A model truck's drive motor needs a mount on the side of its nylon gearbox. Take the gearbox's top shaft as datum, with x back and y up.

- Top shaft: 5 mm, passes through at (0, 0) and carries a 90-tooth gear of module 0.6.
- Gearbox: flat face, 2.9 mm screws at (−17.3, 7.4), (−0.3, 12.4) and (−1.3, −19.6).
- Motor: 16-tooth pinion, nominal centre (27.5, −15.9). It has a 13 mm boss and two M3 holes 25 apart, on a line at right angles to the line between the shafts. The mesh must be adjustable by about half a millimetre each way.
- Gear cover: its rim runs 30 mm from the top shaft and 19 mm from the motor's centre. M3 screws at (−19.3, 27.9) and (50.2, −20.6).

The motor weighs 230 g, is 57 mm long and gets hot. Allow 5 g when the truck hits a wall. One a year.

Heat decides the material. A nylon mount would soften under a hot motor, while aluminium spreads the heat and keeps the gears in mesh. The plate is flat, so it is laser-cut from 3 mm sheet, and only the cover's two holes are drilled and tapped.

At 5 g the motor pulls with 11 N, about 28 mm out from the plate. That is 0.32 N m; on the 19 mm of metal left between the motor's holes it gives 11 MPa.

To set the mesh, the motor swings about its lower screw. The upper screw runs in a short slot of ±2.5°, which moves the motor's axis 0.55 mm either way. The boss has a 14.5 mm hole, 0.75 mm clear all round, so it never stops the swing.

The outline follows the cover's rim, with an ear of 5.5 mm radius at each cover screw. A 9 mm hole clears the shaft.

The model, in build123d:

```python
"""Motor plate. x runs back and y up, but from the truck's origin: the top shaft, the brief's datum, lies at TOP_AT, (360.3, 79.6)."""

import math
from build123d import *

WHEELBASE = 335
CLEAR = 3.2
PINION, SPUR = (0.6, 16), (0.6, 90)
TOP_GEAR, IDLER, DIFF_GEAR = (0.6, 22), (0.6, 30), (0.6, 60)
IDLER_WAY, TOP_WAY, MOTOR_WAY = 65, 27, -30  # each shaft's bearing from the one before
PLATE_SCREWS = [(343, 87), (360, 92), (359, 60)]
COVER_SCREWS = [(341, 107.5), (410.5, 59)]
PLATE_T, COVER_R, MOTOR_PLATE_R, MOTOR_HOLES = 3, 30, 19, 25  # 540/550 motor face: two M3 holes 25 apart, 13 boss
ADD, CUT = Mode.ADD, Mode.SUBTRACT
X, Y, Z = Vector(1, 0, 0), Vector(0, 1, 0), Vector(0, 0, 1)


def polar(r, angle, about=(0, 0)):
    return about[0] + r * math.cos(math.radians(angle)), about[1] + r * math.sin(math.radians(angle))


def centres(a, b):
    return a[0] * (a[1] + b[1]) / 2


DIFF_AT = (WHEELBASE, 48)
IDLER_AT = polar(centres(DIFF_GEAR, IDLER), IDLER_WAY, DIFF_AT)
TOP_AT = polar(centres(IDLER, TOP_GEAR), TOP_WAY, IDLER_AT)
MOTOR_AT = polar(centres(SPUR, PINION), MOTOR_WAY, TOP_AT)
MOTOR_SCREWS = [polar(MOTOR_HOLES / 2, MOTOR_WAY + turn, MOTOR_AT) for turn in (90, -90)]


def section(axis, at):
    """The sketch plane across an axis: (y, z) on x, (x, z) on y, (x, y) on z."""
    return {"x": Plane.YZ.offset(at), "y": Plane.XZ.offset(-at), "z": Plane.XY.offset(at)}[axis]


def pull(sketch, axis, span, mode):
    extrude(sketch, span[1] - span[0], dir={"x": X, "y": Y, "z": Z}[axis], mode=mode)


def discs(axis, points, d, span, mode=ADD):
    """Round bosses or holes along an axis."""
    with BuildSketch(section(axis, span[0])) as outline:
        with Locations(*points):
            Circle(d / 2)
    pull(outline.sketch, axis, span, mode)


def web(axis, circles, span, mode=ADD):
    """A plate whose edge is stretched round circles (a, b, radius), listed anticlockwise."""
    pairs = list(zip(circles, circles[1:] + circles[:1]))
    normals = [math.degrees(math.atan2(q[1] - p[1], q[0] - p[0]) - math.acos((p[2] - q[2]) / math.dist(p[:2], q[:2]))) for p, q in pairs]
    with BuildSketch(section(axis, span[0])) as outline:
        with BuildLine():
            for k, (p, q) in enumerate(pairs):
                CenterArc(p[:2], p[2], normals[k - 1], (normals[k] - normals[k - 1]) % 360)
                Line(polar(p[2], normals[k], p), polar(q[2], normals[k], q))
        make_face()
    pull(outline.sketch, axis, span, mode)


def cover_outline(axis, span, less=0, mode=ADD):
    web(axis, [(*TOP_AT, COVER_R - less), (*MOTOR_AT, MOTOR_PLATE_R - less)], span, mode)


swing = [polar(MOTOR_HOLES, MOTOR_WAY + 90 + turn, MOTOR_SCREWS[1]) for turn in (-2.5, 2.5)]
with BuildPart() as plate:
    cover_outline("z", (0, PLATE_T))
    discs("z", COVER_SCREWS, 11, (0, PLATE_T))
    discs("z", [TOP_AT], 9, (0, PLATE_T), CUT)
    discs("z", [MOTOR_AT], 14.5, (0, PLATE_T), CUT)
    discs("z", [*PLATE_SCREWS, MOTOR_SCREWS[1]], CLEAR, (0, PLATE_T), CUT)
    web("z", [(*p, CLEAR / 2) for p in swing], (0, PLATE_T), CUT)  # slot that sets the mesh
    discs("z", COVER_SCREWS, 3, (0, PLATE_T), CUT)

result = plate.part
```
